Design the hollow motor shaft of a robot joint. It turns at 3,000 rpm, carries up to 1.2 N m when the brake catches, and takes 66 N of thrust toward the gear.

What sits on it, by height z from the output face:
- seals: 18 mm at z = 5 to 8, 20 mm at 35 to 38, with their lips at 6.5 to 7 and 36.5 to 37
- gear cam, 19 mm bore, pressed on, 8.5 to 15.5
- ball bearings, 20 mm bore, 40 to 47 and 68 to 75
- magnet ring, 33 mm bore, bonded, 49 to 65
- two brake plates with three flats 9.6 mm from the axis, between 75.3 and 79.4, under a 100 N spring held by a 20 × 1.2 circlip at 81.7
- encoder hub, 20 mm bore, on the end at 86.1
- inside: a 10.5 mm tube, steadied by a 15 mm bearing from 82.6

Yearly need: 4,000.

Seven things have to run true to each other, so I make one piece and grind its seats. C45 can be hardened, which suits the seal lips.

The order of fitting sets the profile. Diameters rise from both ends to a 35 mm collar at z = 47.8 to 49: 18, 19.03, 20.01 and 22.8 mm from the gear side, and 20.01, 22.8 and 32.96 mm from the brake side. So the cam goes on from one end and the magnets from the other, against the collar. The 22.8 mm shoulders locate the bearings.

A 13.5 mm bore leaves 1.5 mm round the tube and opens to 14.99 mm at the end for its bearing. Three flats, 9.5 mm from the axis, turn the brake plates, and a 19 mm groove holds the circlip. The wall is thinnest here, 2 mm, but the brake's torque enters below it, and even the whole 1.2 N m would give only about 1.5 MPa of shear in a 19 by 15 mm ring.

CAD program (build123d, mm):

```python
"""Large rotor shaft."""

import math
from build123d import *

RATIO, GEAR_EFFICIENCY, LIP_DRAG = 100, 0.7, 0.03  # drag of a seal: N for each mm of its lip
HOTTEST_AIR, RATED_AIR, HOTTEST_WINDING = 50, 25, 130
WARM_SHARE = math.sqrt((HOTTEST_WINDING - HOTTEST_AIR) / (HOTTEST_WINDING - RATED_AIR))  # of a motor's torque, in the hottest air
SUPPLY_VOLTS = 48
SLIP = 0.04
PRESS = 0.03
SPIGOT_H = 6
FLANGE_SCREW_SEAT = 1.5
RUBBER_T = 1.2
RUBBER_STRETCH = 0.021
RUBBER_UNDER = 1.5
RING_PLAY = 0.15
SEAL_W = 3
LIP_T = 1.3
WAVE_GAP = 0.7
CUP_NOSE_H = 7
STEM_STEP = 0.25
STEM_BEARING_SEAT = 3.5
PLATE_SEAT = 3
SHIM_T = 0.5
CLUTCH_GAP = 1.8
DRIVE_PLATE_T = 0.8
FACING_T = 0.5
STAR_T = 1.5
SHAFT_FLATS = 3
FLAT_DEPTH = 0.5
FLAT_START = 0.3
DISC_HUB = 3
LONG_POST = 13
SHORT_POST = 5
BOARD_T = 1.6
COVER_T = 2
CAP_BOSS_H = 7.4
POWER_NETS, BUS_NETS, MOTOR_NETS = [f"+{SUPPLY_VOLTS}V", "GND"], ["RS485_A", "RS485_B"], ["PHASE_U", "PHASE_V", "PHASE_W"]
FUSED_NETS = [POWER_NETS[0] + "_FUSE", "GND"]


def polar(r, angle):
    return r * math.cos(math.radians(angle)), r * math.sin(math.radians(angle))


class Sizes:
    def __init__(self, **sizes):
        vars(self).update(sizes)


def joint_size(**sizes):
    """One size of joint. Heights count from the output face toward the cap; the side port points along +x."""
    j = Sizes(**sizes)
    j.plate_d = j.ring - 2 * RUBBER_T
    j.rubber_bore, j.rubber_grip = round(j.plate_d - min(j.plate_d * RUBBER_STRETCH, RUBBER_UNDER), 1), j.plate_t - 2 * RING_PLAY
    if j.cup:  # flat cup gear: the circular spline lies on the housing and the flexspline carries the output
        j.cross_z, j.flex_z = j.hub_t, j.hub_t + j.cross_w
        j.seat = j.flex_z + j.cup
        j.ratio, j.cam_z, j.gear_screw_z, j.hub_screw_z = -RATIO, j.seat - j.spline_w - 1, j.cross_z + CUP_NOSE_H, -SPIGOT_H
    else:  # hat gear: the flexspline's brim lies on the housing and the circular spline carries the output
        j.cross_z = j.hub_t + j.spline_w
        j.flex_z = j.cross_z + 0.5 + j.cross_w
        j.seat = j.flex_z + j.brim
        j.ratio, j.cam_z, j.gear_screw_z, j.hub_screw_z = RATIO + 1, j.hub_t + 0.5, j.cross_z + 0.5, FLANGE_SCREW_SEAT
    j.front_z = j.seat + SEAL_W + LIP_T + WAVE_GAP
    j.floor = j.front_z + j.bearing_w
    j.stack_z = j.floor - j.sink + 1 + j.winding
    j.deck = j.stack_z + j.stack + PLATE_SEAT
    j.trough = j.winding + 1 - PLATE_SEAT
    j.brake_z = j.deck + j.bearing_w
    j.plate_top = j.brake_z + 1
    j.flats_z = j.brake_z + FLAT_START
    j.star_z = j.flats_z + DRIVE_PLATE_T + FACING_T
    j.spring_z = j.star_z + STAR_T + FACING_T + DRIVE_PLATE_T
    j.clip_z = j.spring_z + CLUTCH_GAP + SHIM_T
    j.disc_z = j.brake_z + 8.1
    j.shaft_top = j.disc_z + DISC_HUB
    j.stem_z = j.shaft_top - STEM_BEARING_SEAT
    j.board_z = j.plate_top + LONG_POST
    j.cover_z = j.board_z + BOARD_T + j.cover_post
    j.boss_z = j.cover_z + COVER_T + SHORT_POST
    j.top = j.boss_z + CAP_BOSS_H
    j.stem, j.tube = j.stem_bearing[0], j.stem_bearing[0] + 2 * STEM_STEP
    j.cam_bore, j.tip_d, j.shaft_bore = j.journal - 1, j.journal - 2, j.stem_bearing[1] - 1.5
    j.seal_drag = sum(LIP_DRAG * math.pi * d * d / 2000 for d in (j.journal, 0 if j.cup else j.tip_d))
    j.rated = math.floor(10 * min((j.motor_nm * WARM_SHARE - j.seal_drag) * abs(j.ratio) * GEAR_EFFICIENCY, j.gear_nm)) / 10
    j.star_r = j.pin_r + 1.3
    j.head_r = j.star_r + 4
    j.flat_x = j.stator / 2 + 2.5
    j.board_r = j.post_r + 3.9
    j.reader_r = j.stem / 2 + 3.4
    j.tie_posts = [(j.flat_x - 2.7, j.tie_y)] if j.port_tie else []
    j.rim_plane = Plane(Pos(0, 0, j.rim) * Rot(0, -j.slope, 0))
    j.port_place = Location(Plane((j.port, 0, j.out), (0, 0, 1), (1, 0, 0)))
    # Headers of the drive board: a row along the flat, and the rest round the cover plate.
    row = lambda y: (j.flat_x - j.plug_inset, y, -90)
    rim = lambda angle: (*polar(j.cover_d / 2 + 7.5, angle), angle - 90)
    j.plugs = {"centre power": Sizes(series=j.series, nets=POWER_NETS, at=rim(210)), "centre bus": Sizes(series="PH", nets=BUS_NETS, at=rim(271)),
               "port power": Sizes(series=j.series, nets=POWER_NETS, at=row(j.plug_row[1])), "port bus": Sizes(series="PH", nets=BUS_NETS, at=row(j.plug_row[2])),
               "motor": Sizes(series=j.series, nets=MOTOR_NETS, at=row(j.plug_row[0])), "brake": Sizes(series="PicoBlade", nets=[POWER_NETS[0], "BRAKE"], at=rim(155)),
               "thermistor": Sizes(series="ZH", nets=["WINDING", "GND"], at=row(j.plug_row[3]))}
    if j.fused:
        j.plugs[j.fused].nets, j.plugs[j.fused].series = FUSED_NETS, "EH"  # a series of its own, so that the inlet can't be plugged in past the fuse
    return j


LARGE = joint_size(
    name="Large", d=88, out=65.85, port=54, port_d=86, ring=87, gap=7.5, rim=95, slope=20.5, lean=2.5, post_r=35.8,
    inner=82, plate_t=3, pilot=64, bolt=4, bolts=10, bolt_pcd=74, bolt_l=12, keyhole=8.6, twist=12,
    gear="high-torque hat unit 17", gear_d=80, gear_pcd=74, gear_screw=3, gear_screws=12, gear_screw_l=25, race=63, cross_w=17, brim=3, cup=0,
    hub_t=8, hub_d=60, hub_pcd=54, hub_screw=3, hub_screws=12, hub_screw_l=20, spline_w=6.5, teeth_d=43.2, orings=(46, 66),
    stator=60, stack=16, winding=4, sink=3, air_gap_d=42, magnet_bore=33, bearing=6804, journal=20, bearing_d=32, bearing_w=7, race_d=23.8,
    wave_bore=26.5, waves=4, wave_free=1.8, wave_n=120,
    stem_bearing=(10, 15, 4), clip_t=1.2, clip_groove=19, shim_d=28, facing_d=27, clutch_n=100, pin_r=27, disc=36, cover_post=LONG_POST, cover_d=42,
    series="VH", plug_inset=5.2, plug_row=(-9.5, 1.7, 10, 16.5), tie_y=14, fused=None, port_tie=True, mount_r=18,
    motor_nm=0.76, motor_amps=4.5, gear_nm=51, peak=56, speed=180, gear_grams=630, motor_grams=270)


def half_section(points):
    """The (r, z) outline of a round piece, to be revolved about z."""
    with BuildSketch(Plane.XZ) as section:
        with BuildLine():
            Polyline(*points, close=True)
        make_face()
    return section.sketch


def chamfered(points):
    """An (r, z) outline in which each corner given as (r, z, size) is broken by that size."""
    out = []
    for k, p in enumerate(points):
        if len(p) == 2:
            out.append(p)
            continue
        for q in (points[k - 1], points[(k + 1) % len(points)]):
            share = p[2] / math.dist(p[:2], q[:2])
            out.append((p[0] + (q[0] - p[0]) * share, p[1] + (q[1] - p[1]) * share))
    return out


def shaft_steps(j):
    """(diameter, from, to) of each step, from the gear to the brake."""
    steps = {"seal land": (j.tip_d, j.cam_z), "cam seat": (j.cam_bore + PRESS, j.cam_z + j.spline_w + 0.5), "front journal": (j.journal + 0.01, j.floor),
             "front shoulder": (j.journal + 2.8, max(j.stack_z - 1.2, j.floor + 0.4)), "collar": (j.magnet_bore + 2, j.stack_z), "magnet seat": (j.magnet_bore - SLIP, j.stack_z + j.stack),
             "rear shoulder": (min(j.journal + 2.8, j.magnet_bore - 0.6), j.deck), "rear journal": (j.journal + 0.01, j.shaft_top)}
    lows = [j.hub_t - SEAL_W + 0.5] + [z for _, z in steps.values()]
    return {name: (d, low, high) for (name, (d, high)), low in zip(steps.items(), lows) if not (j.cup and name == "seal land")}


def ground_steps(j):
    return {name: sizes for name, sizes in shaft_steps(j).items() if not name.endswith(("shoulder", "collar"))}


def shaft_profile(j, stock=0.0):
    points, seat = [], (j.stem_bearing[1] - 0.01) / 2 - stock
    for name, (d, low, high) in shaft_steps(j).items():
        r = d / 2 + (stock if name in ground_steps(j) else 0)
        points += [(r, low, 0.25) if high <= j.floor else (r, low), (r, high, 0.3) if high == j.shaft_top else (r, high)]
    return chamfered([(j.shaft_bore / 2, points[0][1]), *points, (seat, j.shaft_top, 0.3), (seat, j.stem_z), (j.shaft_bore / 2, j.stem_z)])


def flatted(j, play=0.0):
    """Section of the shaft's rear end: its flats turn the brake's drive plates and seat the encoder's set screw."""
    with BuildSketch() as section:
        RegularPolygon(j.journal / 2 - FLAT_DEPTH + play, SHAFT_FLATS, major_radius=False, rotation=180 / SHAFT_FLATS)
    return section.sketch


j = LARGE

flats = flatted(j)
with BuildPart() as shaft:
    revolve(half_section(shaft_profile(j)), Axis.Z)
    with BuildSketch(Plane.XY.offset(j.flats_z)):
        Circle(j.journal / 2 + 1)
        add(flats, mode=Mode.SUBTRACT)
    extrude(amount=j.shaft_top - j.flats_z, mode=Mode.SUBTRACT)
    with BuildSketch(Plane.XY.offset(j.clip_z - 0.1)):  # groove for a DIN 471 circlip
        Circle(j.journal)
        Circle(j.clip_groove / 2, mode=Mode.SUBTRACT)
    extrude(amount=j.clip_t + 0.1, mode=Mode.SUBTRACT)

result = shaft.part
```
